Air and dust enter our cleaning robot through a short duct from just above the floor to the dust bin. Design the duct. Datum: slot centre, heights from the floor, x forward.

- The bin's opening is 7 × 55 mm, long side across the robot, in a flat underside at height 16.4.
- A 3 mm foam ring seals against the bin and works best squeezed to 2 mm. It needs a flat seat at least 3 mm wide, and pushes back with 1.3 N.
- The duct drops through a 10.2 × 58.2 mm opening in the chassis floor, heights 8 to 9.6.
- Two chassis bosses for 2.3 mm screws stand at y = ±34, tops at 13.
- A rubber lip hangs 5.2 mm behind the centre, below height 10.6.
- Round the screws, another part's underside is at 15.2; their heads have room up to 16.4.

Keep at least 2.5 mm off the floor. Suction is 200 Pa at about 1 L/s. 200,000 a year.

The foam sets the top face: 16.4 less 2 mm of squeezed foam is 14.4. A flange 1.4 mm thick there rests on the bosses at 13. It extends 3.2 mm past the slot all round as the foam's seat, and two ears reach out to the screws at y = ±34.

The duct matches the bin's 7 × 55 mm opening at the top, so there is no step for fluff to catch on. It narrows by 0.2 mm a side on the way down, which is the draft that the mould needs, and dirt therefore moves into a widening passage. About 360 mm² is left at the lower edge, so 1 L/s enters at 2.8 m/s.

With 1.4 mm walls the outside is 9.8 × 57.8 mm. That drops through the chassis opening with 0.2 mm to spare and stays 0.3 mm ahead of the lip. The lower edge stops 3 mm above the floor, close enough to keep the air fast.

The loads are tiny, so ABS is enough. The mould parts at the top face and needs no side action.

The part in OpenSCAD (millimetres):

```openscad
// Intake mouth. The slot's centre is at x = 3.5, y = 0; z is the height from the floor.

$fn = 96;
eps = 0.01;

DRAFT = 1;
PART_WALL = 1.4;
CLEAR_D = 2.6;
INTAKE_X = 3.5;
INTAKE_L = 55;
INTAKE_W = 7;
INTAKE_R = 2;
MOUTH_LOW_Z = 3;
MOUTH_Z = 14.4;
MOUTH_FLANGE = 3.2;
MOUTH_SCREW_Y = 34;
SIDES = [1, -1];

under = MOUTH_Z - PART_WALL;

// The intake's outline, grown, from wide_z down to narrow_z, narrowing by the draft.
// over lengthens both ends along the same slope.
module intake_prism(grow, wide_z, narrow_z, draft = DRAFT, over = 0) {
    r = INTAKE_R + grow;
    h = wide_z - narrow_z;
    hull()
        for (sx = SIDES, sy = SIDES)
            translate([INTAKE_X + sx * (INTAKE_W / 2 - INTAKE_R),
                       sy * (INTAKE_L / 2 - INTAKE_R),
                       narrow_z - over])
                cylinder(h = h + 2 * over,
                         r1 = r - (h + over) * tan(draft),
                         r2 = r + over * tan(draft));
}

module at_screws(z) {
    for (s = SIDES)
        translate([INTAKE_X, s * MOUTH_SCREW_Y, z])
            children();
}

difference() {
    union() {
        intake_prism(PART_WALL, under, MOUTH_LOW_Z);
        intake_prism(MOUTH_FLANGE, MOUTH_Z, under, draft = 0);
        hull()
            at_screws(under)
                cylinder(h = PART_WALL, d = 7);
    }
    intake_prism(0, MOUTH_Z, MOUTH_LOW_Z, over = eps);
    at_screws(under - eps)
        cylinder(h = PART_WALL + 2 * eps, d = CLEAR_D);
}
```
